Under a robot's head, the body's roof has an opening that needs a neat cover with no visible fastener. Datum: the centre of the seat's ellipse, on the seat's floor; forward is toward the robot's nose.

- The seat is 2 mm deep. Its outline is the front part of an ellipse with half-axes of 46.4 and 18.4 mm, cut straight 1.7 mm behind the centre.
- Inside it, the opening has half-axes of 43.7 and 15.7 mm and a straight edge 1 mm ahead of the centre.
- Below the roof, a lug 2 mm thick has its front face in line with that straight edge. A 2.2 mm tapping screw comes forward through it on the middle line, 7 mm below the datum.
- There is 20 mm of free depth under the seat.
- It carries no load but its own weight when shaken.
- Five a year, for dry rooms.

The screw comes from behind and below the roof, so the cover needs something for it to bite into. I hang a block 8 mm wide and 8 mm long under the middle. Its rear face meets the roof's lug, and a 1.7 mm pilot hole, 5.5 mm deep, takes the thread. One screw is enough because the seat already locates the outline.

The plate follows the seat with 0.2 mm of play. At 2.4 mm thick it stands 0.4 mm proud of the roof.

It is a PLA print, made with the visible face on the bed. That face comes out flat, and the block grows upward without any support.

CAD program (build123d, mm):

```python
"""Crescent cover. The plate's underside lies on z = 0; the brief's datum is at (0, -79, 0), and forward is -y."""

from build123d import *

TAP_PILOT = 1.7
TAP_DEPTH = 5.5
SHELL_HALF = 49.5
SHELL_TOP = 181
CRESCENT_Y, CRESCENT_CHORD, CRESCENT_AXES, CRESCENT_T, CRESCENT_SEAT = -79, -77.5, (46.2, 18.2), 2.4, 2
LUG_Z = 172
LUG_W = 8
LUG_L = 8
CRESCENT_LUG_Y = CRESCENT_CHORD - 2.5
ON_BASE = (Align.CENTER, Align.CENTER, Align.MIN)
CUT = Mode.SUBTRACT


def block(xs, ys, zs, mode=Mode.ADD):
    """A box between two values on each axis."""
    with Locations(tuple(sum(v) / 2 for v in (xs, ys, zs))):
        Box(*(abs(b - a) for a, b in (xs, ys, zs)), mode=mode)


def rod(start, way, d, length, mode=Mode.ADD):
    """A cylinder from a point, along a direction."""
    with Locations(Plane(start, z_dir=way)):
        Cylinder(d / 2, length, align=ON_BASE, mode=mode)


def about(middle, size):
    return middle - size / 2, middle + size / 2


Y = Vector(0, 1, 0)


def crescent_outline(inset):
    with BuildSketch() as outline:
        with Locations((0, CRESCENT_Y)):
            Ellipse(*(a - inset for a in CRESCENT_AXES))
        with Locations((0, CRESCENT_CHORD - inset)):
            Rectangle(2 * SHELL_HALF, 40, align=(Align.CENTER, Align.MIN), mode=CUT)
    return outline.sketch


screw_z = LUG_Z - SHELL_TOP + CRESCENT_SEAT
with BuildPart() as cover:
    extrude(crescent_outline(0), CRESCENT_T)
    block(about(0, LUG_W), (CRESCENT_LUG_Y - LUG_L, CRESCENT_LUG_Y), (screw_z - LUG_W / 2, 0))
    rod((0, CRESCENT_LUG_Y, screw_z), -Y, TAP_PILOT, TAP_DEPTH, CUT)

result = cover.part
```
